- Carries the motor's rotor in a compact robot joint and drives the reducer's wave generator.
- Datum: front face of the front bearing, z toward the reducer.
- Bearings 8 x 16 x 5 at z = -5 to 0 and z = -26 to -21; both inner rings need a shoulder on the side between them.
- Rotor hub: bore 10.04, from z = -17.5 to -7.5.
- Wave generator: bore 6.02 from z = 2 to 13, with a flat 2.52 from the axis beyond z = 3. The floor of the reducer's cup is at z = 14.5; the shaft may not touch it.
- Brake disc: bore 8.02 with a flat 3.52 from the axis, from z = -30 backward; nothing may pass z = -37.
- A 2 mm rod, held only at the reducer's end, runs through on the axis to an encoder magnet at z = -39.5 to -37.
- Torque 0.44 N m at peak, 1,200 rpm. Dry inside.
- Eight a year.

Everything slides on from the two ends, so the shaft is thickest in the middle: 10 mm for the rotor, 7.98 mm for bearings and brake, 5.98 mm for the wave generator. The ends of the 10 mm length, at z = -5 and -21, are the bearings' shoulders.

It is turned from 316 bar and drilled through. This steel is hardly magnetic, so it leaves the field of the encoder's magnet, 1 mm behind its end, alone. One flat is milled at each end, 2.5 and 3.5 mm from the axis.

The bore is 3 mm at the front and 4.5 mm from z = -6 backward, where the rod can sway more. At the front 4.5 mm would leave 0.25 mm under the flat; 3 mm leaves 1 mm. Taking only the 5 mm circle that fits inside the flat, the peak torque gives 440 × 2.5 / 53 = 21 MPa in shear.

CAD program (CadQuery, mm):

```python
"""Small rotor shaft."""

import cadquery as cq

LONGER = {17: 0, 20: 4}  # by the reducer's size, here 17: the motor of size 20 is 4 mm longer, and all behind it lies so much further back
PLATE_AT = 21
BRAKE_AT = 28
GENERATOR_FLAT = 2.5
DISC_FLAT = 3.5

ROTOR_END = 36


def rotor_flats(size):
    """The flats that drive the wave generator and the brake's disc: height over the axis, inner end, outer end."""
    return [(GENERATOR_FLAT, 2.5, 14), (DISC_FLAT, -BRAKE_AT - 1 - LONGER[size], -ROTOR_END - LONGER[size])]


def rotor_blank(size):
    plate, end = -PLATE_AT - LONGER[size], -ROTOR_END - LONGER[size]
    return (
        cq.Workplane("XZ")
        .polyline([
            (1.5, 14),
            (2.99 - 0.4, 14), (2.99, 14 - 0.4),
            (2.99, 2),
            (3.99 - 0.3, 2), (3.99, 2 - 0.3),
            (3.99, -5),
            (5 - 0.2, -5), (5, -5 - 0.2),
            (5, plate + 0.2), (5 - 0.2, plate),
            (3.99, plate),
            (3.99, end + 0.3), (3.99 - 0.3, end),
            (2.25, end),
            (2.25, -6),
            (1.5, -6),
        ])
        .close()
        .revolve(360, (0, 0, 0), (0, 1, 0))
    )


size = 17

result = rotor_blank(size)
for height, z0, z1 in rotor_flats(size):
    result = result.cut(
        cq.Workplane("XY", origin=(height, 0, min(z0, z1)))
        .box(5 - height, 10, abs(z1 - z0), centered=(False, True, False))
    )
```
